- Job: the replaceable gripping face on the fixed jaw of a drill press vise. It holds flat work, and round stock of 5 to 20 mm lying or standing.
- Seat: a flat iron face 152.4 mm wide and 43 mm high. The plate's lower edge rests on a ledge 4 mm deep; heights are measured from there.
- Fixing points: two M6 screws come through the jaw from behind, 55 mm either side of the centre and 23.5 mm up. They reach 8 mm past the seat.
- The work rests 7.5 mm below the ledge and is up to 45 mm high.
- Clamping force 5 kN, sometimes on a narrow or sharp-edged piece.
- Chips and cutting oil.
- 3,000 a year.

Sharp work pressed on with 5 kN would mark soft steel, so the plate is 16MnCr5, milled from flat bar, case hardened and ground.

It covers the seat's full 152.4 mm and is 46.5 mm high, so it stands 3.5 mm above the iron. At 10 mm thick it takes the screws' 8 mm of thread, and their points stay 2 mm behind the gripping face.

Two 90° grooves locate round stock. The level one is 8 mm wide and lies 36 mm up, above the screw holes. The upright one is 6 mm wide, on the centre line. A rod sits on the flanks up to √2 times the groove's width, 11.3 and 8.5 mm; thicker rods rest on the edges. A 5 mm rod still stands out of both grooves. The roots are rounded, because a sharp root would invite cracks in hardening. The edges round the front and back faces are broken by 0.5 mm.

CAD program (OpenSCAD, mm):

```openscad
// Vee plate.

$fn = 96;

WIDTH = 152.4;
BED_Z = 31.5;
JAW_DEPTH = 54;
PLATE_T = 10;
PLATE_Z = 39;
PLATE_SCREW_X = 55;
PLATE_SCREW_Z = 62.5;
COUNTERSINK_D = 8;
// 90 degree grooves, their round roots
LEVEL_VEE_Z = 75;
LEVEL_VEE_W = 8;
UPRIGHT_VEE_W = 6;
VEE_ROOT_W = 1.5;
VEE_ROOT = 0.2;
M6 = 6;
EDGE_BREAK = 0.5;
PLATE_H = BED_Z + JAW_DEPTH - PLATE_Z;
PLATE_SCREWS = [for (x = [-PLATE_SCREW_X, PLATE_SCREW_X]) [x, PLATE_SCREW_Z]];
eps = 0.01;

// Countersunk through hole, going up from the origin.
module screw_hole() {
    sink = (COUNTERSINK_D - M6) / 2;
    translate([0, 0, -eps])
        cylinder(h = PLATE_T + 2 * eps, d = M6);
    translate([0, 0, -eps])
        cylinder(h = sink + eps, r1 = COUNTERSINK_D / 2 + eps, r2 = M6 / 2);
}

// Origin in the middle of the back's lower edge; the gripping face looks toward -y.
module plain_plate() {
    difference() {
        // The edges around the front and the back are broken.
        hull() {
            translate([-WIDTH / 2, -PLATE_T + EDGE_BREAK, 0])
                cube([WIDTH, PLATE_T - 2 * EDGE_BREAK, PLATE_H]);
            translate([-WIDTH / 2 + EDGE_BREAK, -PLATE_T, EDGE_BREAK])
                cube([WIDTH - 2 * EDGE_BREAK, PLATE_T, PLATE_H - 2 * EDGE_BREAK]);
        }
        for (p = PLATE_SCREWS)
            translate([p[0], -PLATE_T, p[1] - PLATE_Z])
                rotate([-90, 0, 0])
                    screw_hole();
    }
}

// Groove cutter along z, with its roots on the x axis.
module vee(width) {
    linear_extrude(height = 2 * WIDTH, center = true)
        union() {
            circle(d = width, $fn = 4);
            hull()
                for (side = [-1, 1])
                    translate([side * (width / 2 + VEE_ROOT - VEE_ROOT_W / 2), 0])
                        circle(d = VEE_ROOT_W);
        }
}

difference() {
    plain_plate();
    translate([0, -PLATE_T, LEVEL_VEE_Z - PLATE_Z])
        rotate([90, 0, 90])
            vee(LEVEL_VEE_W);
    translate([0, -PLATE_T, 0])
        rotate([0, 0, 90])
            vee(UPRIGHT_VEE_W);
}
```
